The output member of a robot joint reducer carries the arm and one end of two crankshafts. Depths run from its output face.

- Arm link: 103 h6 spigot, 5 mm free; six M10 screws at (±32, 0) and (±30.3, ±21.2); a 4.5 mm pin at (23, 0).
- Main bearing inner ring: 90 mm bore, depth 15.8 to 28.8. A 103 mm seal, already fitted in the case, runs at 5 to 12.
- Cranks at y = ±27.5: 28 mm bearing cups with their backs at 15.9, held without play; gears 40.6 mm across at 3.5 to 9.5.
- An 18 mm pinion on the axis.
- A second bearing half, from 48.2, is held rigidly through two discs orbiting by 0.9 mm, with openings around the x axis: radii 18.7 to 43.3, 85 degrees.
- Emergency stop: 833 N m to the arm, half of it from the second bearing half; 23 kN sideways on the main bearing.
- Yearly need: 50,000.

The far bearing half can only be reached through the disc openings, so the carrier grows two posts there. They are forged in one with the body, from toughened 42CrMo4, which leaves a single bolted joint.

Each post fills a sector from 20 to 42 mm radius, 80 degrees wide. That leaves the 0.9 mm orbit and 0.4 mm more. A 1 mm fillet eases the root. Each end has two M8 threads and a dowel hole. The dowels sit at 36 and 33 mm, so the other half fits one way only.

The cup seats are 27.983 mm for a press fit, with a circlip groove behind each. They are line-bored with the other half screwed on, so that both ends of a crank align.

The 45 mm gear pockets clear the teeth by 2.2 mm and leave 1.5 mm of wall under the seal track. A 25 degree cone leads the carrier through the seal's lips.

The part in FreeCAD (millimetres):

```python
"""Carrier. The output face is up, at z = 65, and the brief's depths run down from it; z = 0 is the outer face of the other half."""

import math
import FreeCAD as App
import Part
from FreeCAD import Vector

CRANK_R = 27.5  # from the main axis to each crank
LOBE_W, LOBE_EDGE = 8, 0.5  # the working flank, and a chamfer at each side that leads the pins in
DISC_W = LOBE_W + 2 * LOBE_EDGE  # the crank bores are wider than their rollers
DISC_GAP = 0.1
MAIN_BORE = 90
MAIN_W = 13
INNER_SEAT = MAIN_BORE + 0.01  # k5: the inner rings are pressed on
TAPER_OD = 28
TAPER_W = 12
CUP_SEAT = TAPER_OD - 0.017  # N6: the cups are pressed in, so that the cranks have no play in the carrier
BORE_CLIP_T, BORE_CLIP_GROOVE, BORE_CLIP_SLOT = 1.2, 29.4, 1.3  # DIN 472 28 x 1.2
SCREW_D = 8
DOWEL_D = 6
WASHER_T = 1
HEIGHT = 65
MIDDLE = 27  # where the two discs meet
LAND_W = 18.4  # of the pin land between the main bearings
LAND_BOTTOM, LAND_TOP = MIDDLE - LAND_W / 2, MIDDLE + LAND_W / 2
RECESS = 1  # the carrier halves stand back from the inner rings, which guide the discs
POST_END, POST_ROOT = LAND_BOTTOM - RECESS, LAND_TOP + RECESS
CARRIER_SHOULDER = LAND_TOP + MAIN_W
SMALL_EDGE, EDGE, LEAD_IN, DRILL_POINT = 0.3, 0.4, 0.5, 140
CORNER = 0.5  # at the foot of a turned shoulder
BOLT_EDGE = 0.2
CARRIER_D = 103
SHOULDER_D = 99  # bears on the inner ring only
TRACK_LEAD, TRACK_BLEND = 25, 2  # a cone of this angle, and a radius, lead the carrier through the seal's lips
TRACK_START = CARRIER_SHOULDER + (CARRIER_D - SHOULDER_D) / 2 / math.tan(math.radians(TRACK_LEAD))
CENTRE_BORE, CENTRE_EDGE = 22, 1
PILOT_D, PILOT_DEPTH, WELL_D = 38, 3, 35
POCKET_D, POCKET_DEPTH = 45, 10.5
OUTPUT_D, OUTPUT_PITCH, OUTPUT_SINK = 10, 1.5, 11.4  # M10
OUTPUT_MIDDLE_R, OUTPUT_SIDE_R, OUTPUT_SIDE_ANGLE = 32, 37, 35
OUTPUT_THREAD, OUTPUT_DRILLED = 17, 21
OUTPUT_PIN_D, OUTPUT_PIN_R = 4.5, 23
OUTPUT_PIN_DEPTH = 14
POST_INNER, POST_OUTER, POST_ANGLE, POST_CORNER, POST_FILLET = 20, 42, 40, 5, 1
SCREW_R, SCREW_ANGLE, SCREW_THREAD, SCREW_DRILL, SCREW_DRILLED = 32, 22, 14, 6.8, 17
DOWEL_PLACES = [(36, 0), (-33, 0)]  # unequal, so that the other half fits one way only
DOWEL_DEPTH, DOWEL_REAMED, DOWEL_DRILL = 12, 11.5, 5.8  # the pins stop on a flat floor in the posts
DOWEL_HOLE = DOWEL_D - 0.01
ECCENTRIC_W = DISC_W + DISC_GAP  # centres each roller set on its disc
CONE_BACK = ECCENTRIC_W + WASHER_T
CUP_BACK = CONE_BACK + TAPER_W
CARRIER_GROOVE = MIDDLE + CUP_BACK + BORE_CLIP_T - BORE_CLIP_SLOT
AXIS = Vector(0, 0, 1)


def polar(radius, degrees):
    return radius * math.cos(math.radians(degrees)), radius * math.sin(math.radians(degrees))


def four_ways(radius, degrees):
    """A place and its mirror images in both axes."""
    return [polar(radius, a) for a in (degrees, 180 - degrees, 180 + degrees, -degrees)]


CRANK_PLACES = [(0, -CRANK_R), (0, CRANK_R)]
OUTPUT_PLACES = [(OUTPUT_MIDDLE_R, 0), (-OUTPUT_MIDDLE_R, 0), *four_ways(OUTPUT_SIDE_R, OUTPUT_SIDE_ANGLE)]
SCREW_PLACES = four_ways(SCREW_R, SCREW_ANGLE)


def half_section(*corners):
    """The section of a turned shape: (diameter, z), with a third number for a chamfer or, if negative, a radius."""
    points = [Vector(c[0] / 2, 0, c[1]) for c in corners]
    turns = []
    for i, (d, z, *size) in enumerate(corners):
        p = points[i]
        if not size:
            turns.append((p, p, None))
            continue
        before = (points[i - 1] - p).normalize()
        after = (points[(i + 1) % len(points)] - p).normalize()
        if size[0] > 0:
            start, end = p + before * size[0], p + after * size[0]
            turns.append((start, end, Part.LineSegment(start, end).toShape()))
        else:
            radius = -size[0]
            half = before.getAngle(after) / 2
            reach = radius / math.tan(half)
            start, end = p + before * reach, p + after * reach
            middle = p + (before + after).normalize() * (radius / math.sin(half) - radius)
            turns.append((start, end, Part.Arc(start, middle, end).toShape()))
    edges = []
    for i, (start, end, corner) in enumerate(turns):
        edges.append(Part.LineSegment(turns[i - 1][1], start).toShape())
        if corner:
            edges.append(corner)
    return Part.Face(Part.Wire(edges))


def turned(*corners):
    return half_section(*corners).revolve(Vector(0, 0, 0), AXIS, 360)


def drilled(d, depth, mouth, core=None, point=True):
    """A blind hole down from z = 0 with a countersunk mouth, and the drill's point or a flat floor; core: (diameter, depth) of the drill before a tap or reamer."""
    end_d, end = core or (d, depth)
    step = [(d, -depth), (end_d, -depth)] if core else []
    cone = end_d / 2 / math.tan(math.radians(DRILL_POINT / 2)) if point else 0
    return turned((0, 0), (mouth, 0), (d, (d - mouth) / 2), *step, (end_d, -end), (0, -end - cone))


def posts():
    """Both carrier posts."""
    inner_1, inner_2 = [Vector(*polar(POST_INNER, a), POST_END) for a in (-POST_ANGLE, POST_ANGLE)]
    outer_1, outer_2 = [Vector(*polar(POST_OUTER, a), POST_END) for a in (-POST_ANGLE, POST_ANGLE)]
    plan = Part.Wire([
        Part.LineSegment(inner_1, outer_1).toShape(),
        Part.Arc(outer_1, Vector(POST_OUTER, 0, POST_END), outer_2).toShape(),
        Part.LineSegment(outer_2, inner_2).toShape(),
        Part.Arc(inner_2, Vector(POST_INNER, 0, POST_END), inner_1).toShape(),
    ])
    post = Part.Face(plan).extrude(Vector(0, 0, POST_ROOT - POST_END))
    post = post.makeFillet(POST_CORNER, [e for e in post.Edges if e.BoundBox.ZLength > 1])
    return [post, post.rotated(Vector(0, 0, 0), AXIS, 180)]


def placed(hole, places, z):
    return [hole.translated(Vector(x, y, z)) for x, y in places]


def upward(hole):
    return hole.rotated(Vector(0, 0, 0), Vector(1, 0, 0), 180)


floor = HEIGHT - POCKET_DEPTH
output_hole = drilled(OUTPUT_D, OUTPUT_THREAD, OUTPUT_SINK, (OUTPUT_D - OUTPUT_PITCH, OUTPUT_DRILLED))
pin_hole = drilled(OUTPUT_PIN_D, OUTPUT_PIN_DEPTH, OUTPUT_PIN_D + 2 * BOLT_EDGE)
screw_hole = drilled(SCREW_D, SCREW_THREAD, SCREW_D + 2 * EDGE, (SCREW_DRILL, SCREW_DRILLED))
dowel_hole = drilled(DOWEL_HOLE, DOWEL_REAMED, DOWEL_D + 2 * EDGE, (DOWEL_DRILL, DOWEL_DEPTH), point=False)

# seat of the upper cup, with its clip's groove, and the pocket above it
cup_mouth = TAPER_OD + 2 * LEAD_IN
crank_bore = turned(
    (0, POST_ROOT), (cup_mouth, POST_ROOT), (CUP_SEAT, POST_ROOT + (cup_mouth - CUP_SEAT) / 2),
    (CUP_SEAT, CARRIER_GROOVE), (BORE_CLIP_GROOVE, CARRIER_GROOVE),
    (BORE_CLIP_GROOVE, CARRIER_GROOVE + BORE_CLIP_SLOT), (CUP_SEAT, CARRIER_GROOVE + BORE_CLIP_SLOT),
    (CUP_SEAT, floor), (POCKET_D, floor), (POCKET_D, HEIGHT - SMALL_EDGE), (POCKET_D + 2 * SMALL_EDGE, HEIGHT), (0, HEIGHT))

carrier = turned(
    (CENTRE_BORE, POST_ROOT), (INNER_SEAT, POST_ROOT, LEAD_IN), (INNER_SEAT, CARRIER_SHOULDER, -CORNER), (SHOULDER_D, CARRIER_SHOULDER),
    (CARRIER_D, TRACK_START, -TRACK_BLEND), (CARRIER_D, HEIGHT, EDGE), (PILOT_D, HEIGHT, SMALL_EDGE),
    (PILOT_D, HEIGHT - PILOT_DEPTH, -CORNER), (WELL_D, HEIGHT - PILOT_DEPTH), (WELL_D, floor, -CORNER), (CENTRE_BORE, floor, CENTRE_EDGE))
carrier = carrier.multiFuse(posts()).removeSplitter()
roots = [e for e in carrier.Edges if abs(e.CenterOfMass.z - POST_ROOT) < 0.001
         and POST_INNER - 1 < math.hypot(e.CenterOfMass.x, e.CenterOfMass.y) < POST_OUTER + 1]
carrier = carrier.makeFillet(POST_FILLET, roots)
ends = [e for e in carrier.Edges if abs(e.CenterOfMass.z - POST_END) < 0.001]
carrier = carrier.makeChamfer(LEAD_IN, ends)

carrier = carrier.cut(placed(crank_bore, CRANK_PLACES, 0))
carrier = carrier.cut(placed(output_hole, OUTPUT_PLACES, HEIGHT) + placed(pin_hole, [(OUTPUT_PIN_R, 0)], HEIGHT))
carrier = carrier.cut(placed(upward(screw_hole), SCREW_PLACES, POST_END) + placed(upward(dowel_hole), DOWEL_PLACES, POST_END))

result = carrier.removeSplitter()
Part.show(result)
```
